A reducer with a shaft open through its middle needs a flexible gear that stands still while an oval bearing presses its teeth into a rigid gear. Distances run from its toothed mouth.

- Rigid gear: 202 teeth, module 0.3; the flexible gear has two fewer.
- Wave bearing: 60 mm outside, from 0.3 to 9.3 mm, lifting the rim 0.3 mm at two ends.
- Fixed ring: flat face at 23.1 mm, from 90 to 110 mm across, with twelve M4 bolts on 102 mm, four M3 threads on 102 mm from 10 degrees, and a 3 mm pin on 100 mm at 75 degrees.
- A cover clamps from behind. Its hub, 57 mm across, reaches into the gear, and its lip, 110.02 mm inside, centres the gear on the fixed ring.
- The output ring, 67 mm inside, turns round the gear and ends at 21.6 mm.
- Torque: 67 N m steady, 157 starting, 251 in shocks, for 1.2 billion flexes in grease.
- The shop hobs down to module 0.3 and can't cut after hardening.
- 2,000 a year.

With a shaft through the middle there is no room for a closed end, so the gear is a hat: the barrel turns outward into a thin diaphragm and a clamped brim.

It is turned from 42CrMo4 tube bought at 30 to 34 HRC, drilled while still stiff, and hobbed with 200 teeth. The teeth drop slightly toward the mouth, which swings out furthest.

The barrel is 0.4 mm thick behind the teeth and thins to 0.25 mm at the knee, which leads in a smooth radius into a 0.22 mm diaphragm. Thin metal bends with less stress but must carry the torque. Near the knee, starting torque gives 157/(2π × 0.0315² × 0.00022) = 114 MPa. Bending comes on top and needs a fatigue test.

The brim is 2 mm thick from 90 to 110 mm, so the diaphragm is free exactly where the ring's face ends. Twelve M4 at 5 kN hold 459 N m by friction there. A 3.1 mm hole takes the locating pin.

The model, in CadQuery:

```python
"""Hollow 25 flexspline. Its toothed mouth lies at z = 6.1 and its brim toward -z: a distance from the mouth is 6.1 - z."""

import math
import cadquery as cq

EDGE = 0.3  # usual chamfer
CLEARANCE = {2: 2.4, 2.5: 2.9, 3: 3.4, 4: 4.5, 5: 5.5, 6: 6.6}  # ISO 273
PRESSURE_ANGLE = 25
TOOTH_DEPTH = 1.35
TOOTH_THINNING = 0.3
MOUTH_TAPER = 1.1  # toward the mouth the teeth drop a tenth more than the sprung cup flares
PIN_PLAY = 0.1  # the fixed ring's pin stands out: it clocks what is screwed on, and can be drawn


class Gearing:
    """Flexspline, rigid gear and wave bearing of one frame size."""

    def __init__(self, teeth, module, bore, rim, wall, web, width, length, inset, back_taper=0.5):
        self.teeth = teeth  # the rigid gear has two more
        self.module = module
        self.bore = bore  # of the flexspline, a sliding fit on the wave bearing
        self.rim = rim  # metal under the teeth
        self.wall = wall  # of the barrel
        self.web = web  # of the diaphragm, which is thinner because it bends most
        self.width = width  # of the wave bearing
        self.length = length  # from mouth to diaphragm
        self.inset = inset  # from mouth to wave bearing
        self.back_taper = back_taper  # behind the balls the teeth rise by this share of what the cup falls away

        self.rise = self.module  # of the oval above its mean radius
        self.balls_at = self.inset + self.width / 2  # from the mouth; the teeth have their nominal sizes there
        self.flare = self.rise / (self.length - self.balls_at)  # slope of the sprung wall, which hinges at the diaphragm
        self.root_d = self.bore + 2 * self.rim
        self.tip_d = self.root_d + 2 * round(TOOTH_DEPTH * self.module, 2)
        self.flank_d = self.tip_d - 2 * self.rise  # the rigid gear's tips reach down to it
        self.mouth_tip_d = round(self.tip_d + 2 * self.lift(0), 2)
        self.barrel_d = self.bore + 2 * self.wall
        self.shift = (self.root_d / self.module - self.teeth + 2.5) / 2

    def lift(self, s):
        """How far the teeth lie outside their nominal place, s from the mouth. Sprung into mesh, they then lie level and bear across their face."""
        return self.flare * (s - self.balls_at) * (MOUTH_TAPER if s < self.balls_at else self.back_taper)

    def tooth(self, d):
        """Thickness of a flexspline tooth at diameter d, over the balls. Its flank is the involute's chord."""
        foot, head = self.involute_tooth(self.flank_d), self.involute_tooth(self.tip_d)
        return foot + (head - foot) * (d - self.flank_d) / (self.tip_d - self.flank_d)

    def involute_tooth(self, d):
        involute = lambda a: math.tan(a) - a
        angle, pitch_d = math.radians(PRESSURE_ANGLE), self.module * self.teeth
        at_pitch = self.module * (math.pi / 2 + 2 * self.shift * math.tan(angle) - TOOTH_THINNING)
        return d * (at_pitch / pitch_d + involute(angle) - involute(math.acos(pitch_d * math.cos(angle) / d)))


class HOLLOW:
    """Hollow unit, size 25, 101 : 1 with the hat held. z = 0 is the outer ring's face; the output lies toward +z."""

    body_d, ring_z = 110, -17  # h7: the fixed ring's, for the host's bore, and the brim's, for the cover's lip
    fixing_circle, fixing_count, fixing_screw = 102, 12, 4
    fill_angle, pin_circle, pin_d = 75, 100, 3
    teeth_z = -3.5
    join_count, join_screw = 4, 3
    rear_first = 10
    mouth_z, brim_bore, brim_z = 6.1, 90, -19
    knee, knee_wall, thinning_z = 1.3, 0.25, -8  # the hat's barrel thins toward its knee
    cam_z = 5.8
    gear = Gearing(teeth=200, module=0.3, bore=60, rim=0.55, wall=0.4, web=0.22, width=9, length=mouth_z - ring_z, inset=mouth_z - cam_z)


def half_section(outline):
    """Sketch for a revolve about z. Corners are (diameter, z), then a chamfer or a negative radius."""
    points = [(d / 2, z) for d, z, *_ in outline]
    section = cq.Sketch().polygon(points + points[:1])
    for d, z, edge in sorted((corner for corner in outline if len(corner) > 2), key=lambda corner: -corner[2]):
        section = section.reset().vertices(cq.selectors.NearestToPointSelector((d / 2, z, 0)))
        section = section.chamfer(edge) if edge > 0 else section.fillet(-edge)
    return section.reset()


def tooth_gap(g):
    """One gap of a flexspline, on +x, over the balls: the foot of a flank, above the fully rounded root, and its head beyond the tips."""

    def corner(d):
        angle = math.pi / g.teeth - g.tooth(d) / d
        return d / 2 * math.cos(angle), d / 2 * math.sin(angle)

    (low_x, low_y), head = corner(g.flank_d), corner(g.tip_d + g.module)
    lean = math.atan2(head[1] - low_y, head[0] - low_x)
    radius = (low_y - (low_x - g.root_d / 2) * math.tan(lean)) / math.tan(math.pi / 4 - lean / 2)
    return (g.root_d / 2 + radius * (1 - math.sin(lean)), radius * math.cos(lean)), head


def toothed_band(u):
    """Outline from a flexspline's mouth over its toothed rim, toward the diaphragm."""
    g, end_z = u.gear, u.teeth_z + 1 / 2
    tips = [(g.mouth_tip_d, u.mouth_z, 0.1), (g.tip_d, u.mouth_z - g.balls_at), (g.tip_d, end_z)]
    return [(g.bore, u.mouth_z, 0.15), *tips, (g.barrel_d, end_z - 1.5 * (g.tip_d - g.barrel_d))]


def band_length(u):
    return u.mouth_z - toothed_band(u)[-1][1]


def tooth_gaps(u):
    """All the tapered gaps of the flexspline."""
    # Teeth under module 0.3 are pot-broached instead of hobbed
    g, ((foot_x, foot_y), (head_x, head_y)) = u.gear, tooth_gap(u.gear)
    section = (
        cq.Workplane("XY", origin=(0, 0, u.mouth_z - g.balls_at))
        .moveTo(foot_x, -foot_y)
        .threePointArc((g.root_d / 2, 0), (foot_x, foot_y))
        .lineTo(head_x, head_y)
        .lineTo(head_x, -head_y)
        .close()
        .val()
    )
    front, back = [
        cq.Solid.extrudeLinear(section, [], cq.Vector(g.lift(s), 0, g.balls_at - s))
        for s in (-0.5, band_length(u))
    ]
    gap = front.fuse(back)
    return cq.Compound.makeCompound(
        [gap.moved(cq.Location((0, 0, 0), (0, 0, 1), 360 * k / g.teeth)) for k in range(g.teeth)]
    )


def hat_outline(u=HOLLOW):
    g, back_z = u.gear, u.ring_z - u.gear.web
    return [
        *toothed_band(u), (g.barrel_d, u.thinning_z), (g.bore + 2 * u.knee_wall, u.ring_z, -u.knee), (u.body_d, u.ring_z, 0.2), (u.body_d, u.brim_z, EDGE),
        (u.brim_bore, u.brim_z, 0.2), (u.brim_bore, back_z, -0.8), (g.bore, back_z, -u.knee - g.web),
    ]


u = HOLLOW
fixing_d, rear_screw_d, clocking_d = CLEARANCE[u.fixing_screw], CLEARANCE[u.join_screw], u.pin_d + PIN_PLAY

hat = cq.Workplane("XZ").placeSketch(half_section(hat_outline())).revolve(360, (0, 0, 0), (0, 1, 0))

# fixing holes, rear screw holes and clocking hole, chamfered at the mouth
hat = (
    hat.copyWorkplane(cq.Workplane("XY", origin=(0, 0, u.ring_z)))
    .polarArray(u.fixing_circle / 2, 0, 360, u.fixing_count)
    .cskHole(fixing_d, fixing_d + 2 * 0.2, 90)
    .polarArray(u.fixing_circle / 2, u.rear_first, 360, u.join_count)
    .cskHole(rear_screw_d, rear_screw_d + 2 * 0.2, 90)
    .polarArray(u.pin_circle / 2, u.fill_angle, 360, 1)
    .cskHole(clocking_d, clocking_d + 2 * EDGE, 90)
)

hat = hat.cut(cq.Workplane(obj=tooth_gaps(u)))

result = hat
```
